- Holds two vacuum impellers apart on one shaft and passes the nut's clamping force from the first to the second.
- Datum: the first impeller's rear face, on the shaft axis. The second impeller's disc begins at 24.2. Both discs are 0.8 mm aluminium and are driven by friction at their clamped faces.
- Shaft seat: 7.97 mm across.
- A fixed baffle with a 26 mm hole lies from 1.7 to 2.3; little air may leak through there.
- Between baffle and second impeller, air flows inward and enters that impeller's 40 mm eye, whose lip begins at 12.6. The spacer stands in the middle of this stream.
- 23,800 rpm, damp air.
- 300,000 a year.

Two needs pull against each other: broad ends to clamp thin discs, and a slim middle to leave the air its way. I turn a waisted sleeve from aluminium 6061-T6 bar.

Its ends are 24 mm across, so the soft discs are gripped over a wide ring. The end flange is 2.5 mm long and so spans the baffle's full thickness, running in its hole with 1 mm of radial gap. From there 45 degree cones lead to a waist of 14 mm, which lies where the air enters the second eye. It leaves 1,103 mm² of the eye open; a straight 24 mm sleeve would leave 804.

The waist still has a 3 mm wall, 104 mm² in all, or about 10 MPa for each kilonewton of clamping. The bore is 8 mm, and the two faces are cut parallel 24.2 mm apart, since they set how true the impellers run.

CAD program (FreeCAD, mm):

```python
"""Interstage spacer."""

import FreeCAD as App
import Part
from FreeCAD import Vector

STAGE = 25  # from one impeller to the next
BACK_T = 0.8
SPACER_D = 24
SPACER_WAIST = 14
SPACER_FLANGE = 2.5
BEARING_BORE = 8

INTERSTAGE_L = STAGE - BACK_T

bore, r, waist, length = BEARING_BORE / 2, SPACER_D / 2, SPACER_WAIST / 2, INTERSTAGE_L
cone = SPACER_FLANGE + r - waist

profile = Part.makePolygon([
    Vector(bore, 0, 0),
    Vector(r, 0, 0),
    Vector(r, 0, SPACER_FLANGE),
    Vector(waist, 0, cone),
    Vector(waist, 0, length - cone),
    Vector(r, 0, length - SPACER_FLANGE),
    Vector(r, 0, length),
    Vector(bore, 0, length),
    Vector(bore, 0, 0),
])

result = Part.Face(profile).revolve(Vector(0, 0, 0), Vector(0, 0, 1), 360)
Part.show(result)
```
